A robot's wrist must turn half as far as its elbow, the other way, so a belt runs from this fixed pulley to a 52-tooth wrist drum. On the elbow's axis, with z = 0 on top of the upper bearing (20 mm bore, inner ring 23.8 across), a hollow post ends at z = -2.8 with three M2.5 threads on a 15 mm circle at 60°, 180° and 300° and a radial slot for a 2 mm dowel at radius 6.8, 0°. The AT3 belt, 8 wide and set to 120 N a run, lies at z = 7 to 15; the turning drum leaves a 27 mm opening up to z = 2. A removable vacuum cartridge, 8 mm across with a 15 x 0.8 mm contact disc on top, sits in the middle with its face at z = 15.3. Build rate: 300 a year.

Half the drum's 52 teeth makes 26, a pulley only 24.4 mm across. Post screws, dowel and cartridge must all fit inside it.

I turn it from 6061 bar, drill it and wire-erode the grooves. A 2 mm nose centres it in the bearing. The 22 mm hub bears on the inner ring only and clears the drum's opening. The nose stops 0.8 mm above the post, so the screws clamp the bearings.

The screw heads sink 7 mm, under the contact disc, and are reached once the cartridge is drawn out. Their counterbores leave about 0.9 mm of metal to the bore and to the belt's grooves, the thinnest places here. An M2 set screw holds the cartridge; its hole starts in a groove, so the screw lies below the belt.

The teeth run from z = 5.3 to the top without rims. The belt's pull, 240 N at z = 11, tips the pulley with only 2.6 N m.

The part in build123d (millimetres):

```python
"""Post pulley."""

import math
from dataclasses import dataclass
from build123d import *

ARM_T = 27
LINK_GAP = 1.5
FOREARM_T = 24
COVER_T = 2.5
EDGE = 0.4
SHOULDER_TEETH = 104
DRUM_TEETH = 52
POST_TEETH = 26
ARM_FLOOR = 8.5
JOINT_BEARING = (20, 32, 7)
JOINT_SPAN = 5
POST_SINK = 1.5
POST_FOOT_H = 4.5
POST_SPIGOT = 2
POST_BOLT_R = 6.8
POST_TOP_R = 7.5
UNION_D = 8
UNION_SCREW_DOWN = (3.5, 6, 2.7)
SEAL_Z = 1
BRIDGE_DOWN = 3.2
UNION_ROOM = SEAL_Z + BRIDGE_DOWN
SLIP_RING = (6, 15, 0.8)
PRESS = 0.02
SLIP = 0.03
JOINT_STACK = 2 * JOINT_BEARING[2] + JOINT_SPAN
POST_TOP = POST_FOOT_H + JOINT_STACK
PULLEY_H = ARM_T + LINK_GAP + FOREARM_T - COVER_T - UNION_ROOM - (ARM_FLOOR - POST_SINK + POST_TOP)
THREAD_PITCH = {2: 0.4, 2.5: 0.45, 2.845: 0.635, 3: 0.5, 4: 0.7, 5: 0.8, 6: 1, 8: 1.25}
CLEARANCE = {2: 2.4, 2.5: 2.9, 3: 3.4, 4: 4.5, 5: 5.5, 6: 6.6, 8: 9}
COUNTERBORE = {2.5: 5.3, 3: 6, 4: 8, 5: 9.5, 6: 11}
DRILL_POINT = 140


def polar(r, angle, about=(0, 0)):
    return about[0] + r * math.cos(math.radians(angle)), about[1] + r * math.sin(math.radians(angle))


def circle_of(r, count, start=0, about=(0, 0)):
    return [polar(r, start + 360 * k / count, about) for k in range(count)]


def on_top(z, points):
    return [Pos(x, y, z) for x, y in points]


def on_underside(z, points):
    return [Pos(x, y, z) * Rot(180, 0, 0) for x, y in points]


def on_side(facing, points):
    return [Pos(*p) * Rot(0, 0, facing) * Rot(0, 90, 0) for p in points]


def on_rim(r, z, angles):
    return [on_side(a, [(*polar(r, a), z)])[0] for a in angles]


def spun(points):
    """The solid that an outline of (radius, z) sweeps about Z."""
    return Solid.revolve(Face(Wire.make_polygon([(r, 0, z) for r, z in points])), 360, Axis.Z)


@dataclass
class Holes:
    """A row of a hole table. Each place lies in the mouth, with its z out of the metal."""

    name: str
    places: list
    d: float
    depth: float
    through: bool = False
    thread: float = 0
    thread_depth: float = 0
    reamed: bool = False
    counterbore: tuple = ()
    countersink: float = 0
    seat: float = 0

    def cutter(self):
        r, steps = self.d / 2, []
        if self.counterbore:
            wide, deep = self.counterbore
            steps = [(wide / 2, 0), (wide / 2, -deep), (r, -deep)]
        elif self.countersink:
            steps = [(self.countersink / 2, 0), (r, r - self.countersink / 2)]
        elif self.thread and self.through:
            r = self.thread / 2
        elif self.thread:
            steps = [(self.thread / 2, 0), (self.thread / 2, -self.thread_depth), (r, -self.thread_depth)]
        point = 0 if self.through else r / math.tan(math.radians(DRILL_POINT / 2))
        mouth, *steps = steps or [(r, 0)]
        return spun([(0, 0.2), (mouth[0], 0.2), mouth, *steps, (r, -self.depth), (0, -self.depth - point)])

    def seats(self, at=Location()):
        """Where the screws' heads bear, with the piece standing at that place."""
        return [at * p * Pos(0, 0, -self.seat) for p in self.places]


def tapped(name, places, m, depth, through=False):
    pitch = THREAD_PITCH[m]
    return Holes(name, places, round((m - pitch) * 20) / 20, depth if through else depth + 3 * pitch, through, m, depth)


def clear(name, places, m, depth, sunk=0):
    return Holes(name, places, CLEARANCE[m], depth, True, counterbore=(COUNTERBORE[m], sunk) if sunk else (), seat=sunk)


def reamed(name, places, d, depth, through=False):
    return Holes(name, places, d, depth, through, reamed=True)


def table(*rows):
    return {row.name: row for row in rows}


def drill(holes):
    """Cuts a hole table into the piece that is being built."""
    for row in holes.values():
        with Locations(row.places):
            add(row.cutter(), mode=Mode.SUBTRACT)


def corners(sketch, outer=True):
    """The outer or the inner corners of a sketch; where the outline runs on smoothly there is none."""
    found = []
    for face in sketch.faces():
        for vertex in face.vertices():
            here = Vector(*vertex)
            ways = [e % 0 if (e @ 0 - here).length < 1e-4 else -(e % 1) for e in face.edges() if min((e @ t - here).length for t in (0, 1)) < 1e-4]
            between = sum(ways, Vector())
            if len(ways) == 2 and between.length > 0.02 and face.is_inside(here + between.normalized() * 0.05) == outer:
                found.append(vertex)
    return found


def half_section(profile, edge=EDGE):
    """A turned piece's half section from its corners (diameter, z). Outer corners are chamfered by edge, or by a third
    number; a negative one is a radius."""
    points = [(p[0] / 2, p[1]) for p in profile]
    with BuildSketch() as section:
        with BuildLine():
            Polyline(*points, close=True)
        make_face()
        outer = [Vector(*v) for v in corners(section.sketch) if v.X > 0]
        for point, corner in zip(points, profile):
            size = corner[2] if len(corner) > 2 else edge * any((v - Vector(point)).length < 1e-4 for v in outer)
            vertex = section.vertices().sort_by_distance(point)[0]
            if size > 0:
                chamfer(vertex, size)
            elif size < 0:
                fillet(vertex, -size)
    return Plane.XZ * section.sketch


@dataclass
class Belt:
    """A timing belt: pitch and back; how far a pulley's tips lie under its pitch diameter; its grooves' depth and width at the root."""

    pitch: float
    back: float
    under: float
    depth: float
    root: float

    def tip(self, teeth):
        return round(teeth * self.pitch / math.pi - self.under, 2)

    def radius(self, teeth):
        return teeth * self.pitch / math.pi / 2

    def width(self, over_root):
        return self.root + 2 * over_root * math.tan(math.radians(GROOVE_FLANK))

    def grooves(self, teeth):
        mouth = self.width(self.depth + EDGE) / 2
        with BuildSketch() as plan:
            with PolarLocations(self.tip(teeth) / 2, teeth):
                Polygon((-self.depth, -self.root / 2), (EDGE, -mouth), (EDGE, mouth), (-self.depth, self.root / 2), align=None)
        return plan.sketch


GROOVE_FLANK = 25
ARM_BELT = Belt(3, 0.8, 0.41, 1.1, 1.5)  # AT3 to ISO 17396, in zero-gap grooves: each is the belt's tooth
SHOULDER_TIP, DRUM_TIP, POST_TIP = map(ARM_BELT.tip, (SHOULDER_TEETH, DRUM_TEETH, POST_TEETH))


def union_screw(d, z):
    """The thread for the set screw that holds a union in a post of that diameter."""
    return tapped("Union screw", on_rim(d / 2, z, [0]), 2, (d - UNION_D) / 2 + 0.3, through=True)


POST_TOP_BOLTS = circle_of(POST_TOP_R, 3, 60)
POST_DOWEL = [(POST_BOLT_R, 0)]
POST_PULLEY_FACE, POST_HUB, SLIP_RING_SEAT = 10, 22, SLIP_RING[1] + 0.4
POST_NOSE = [(UNION_D, -POST_SPIGOT, 0), (JOINT_BEARING[0] - SLIP, -POST_SPIGOT), (JOINT_BEARING[0] - SLIP, 0), (POST_HUB, 0, 0.2)]


def union_seat(top):
    return [(SLIP_RING_SEAT, top, 0.2), (SLIP_RING_SEAT, top - SLIP_RING[2]), (UNION_D, top - SLIP_RING[2], 0.2)]


POST_PULLEY = [*POST_NOSE, (POST_HUB, PULLEY_H - POST_PULLEY_FACE), (POST_TIP, PULLEY_H - POST_PULLEY_FACE, 0), (POST_TIP, PULLEY_H, 0.2), *union_seat(PULLEY_H)]
POST_PULLEY_HOLES = table(
    clear("Screws", on_top(PULLEY_H, POST_TOP_BOLTS), 2.5, PULLEY_H + POST_SPIGOT, 7),
    reamed("Dowel", on_underside(-POST_SPIGOT, POST_DOWEL), 2 - PRESS, 4),
    union_screw(POST_TIP, PULLEY_H - UNION_SCREW_DOWN[1]),
)

with BuildPart() as pulley:
    revolve(half_section(POST_PULLEY), Axis.Z)
    drill(POST_PULLEY_HOLES)
    extrude(Pos(0, 0, PULLEY_H) * ARM_BELT.grooves(POST_TEETH), amount=-POST_PULLEY_FACE, mode=Mode.SUBTRACT)

result = pulley.part
```
